A technician lifts a card bracket out of a server by this part, against a plug that needs up to 40 N to part. It sits under the bracket's 1 mm top sheet, in the middle of a field of 37 x 27 mm that is pressed 0.7 mm downward; from that middle, four 2.7 mm holes lie at x ±13 and y ±8 mm, and the sheet's front edge is at y -18. A lid lies directly on the sheet, 3.5 mm is free below the field, plastics must be flame-retardant, and the yearly need is 20,000.

The pull has to show beyond the sheet's edge, yet stay flat under a lid. I mould it 1 mm thick in flame-retardant polypropylene, which bends without cracking.

A plate of 33 x 23 mm lies under the pressed field. Four 2.5 mm pegs pass through the holes and are melted to heads 4.2 mm wide and 0.6 mm high, which stay inside the 0.7 mm recess.

A rounded loop reaches to y -26, so 8 mm stands out for a fingertip. Its 21 mm opening lies mostly under the sheet.

If the loop stayed flat, 40 N would bend its two legs at the sheet's edge with 40 x 5.75 / 2.1 = 110 MPa, more than polypropylene bears. It curls up round the edge instead and pulls as a strap, at 40 / 12.6 = 3 MPa. That curl, and the small grip, need a test.

The part in FreeCAD (millimetres):

```python
"""Riser pull."""

import FreeCAD as App
import Part
from FreeCAD import Vector

T = 1
STAKE_H = 0.6
PULL_PEGS = [(x, y) for x in (-13, 13) for y in (-8, 8)]
PULL_PEG = 2.5


def rods(span, d, places):
    return [
        Part.makeCylinder(d / 2, span[1] - span[0], Vector(x, y, span[0]))
        for x, y in places
    ]


def stakes(start, grip, d, head, places, staked):
    """Moulded pegs through a sheet: with their heads melted down, or as they leave the mould."""
    pegs = rods((start, start + grip + (0 if staked else STAKE_H * (head / d) ** 2)), d, places)
    if staked:
        pegs += rods((start + grip, start + grip + STAKE_H), head, places)
    return pegs


staked = True

plate = Part.makeBox(33, 23, T, Vector(-16.5, -11.5, -T))
corners = [e for e in plate.Edges if e.BoundBox.ZLength > T / 2]
plate = plate.makeFillet(2, corners)

ellipse = Part.Ellipse(Vector(0, -11, 0), 16, 15).toShape()
loop = Part.Face(Part.Wire([ellipse])).extrude(Vector(0, 0, -T))
opening = Part.makeCylinder(10.5, T + 2, Vector(0, -11, -T - 1))

pull = plate.fuse(loop).cut(opening)
pull = pull.multiFuse(stakes(0, T, PULL_PEG, 4.2, PULL_PEGS, staked)).removeSplitter()

result = pull
Part.show(result)
```
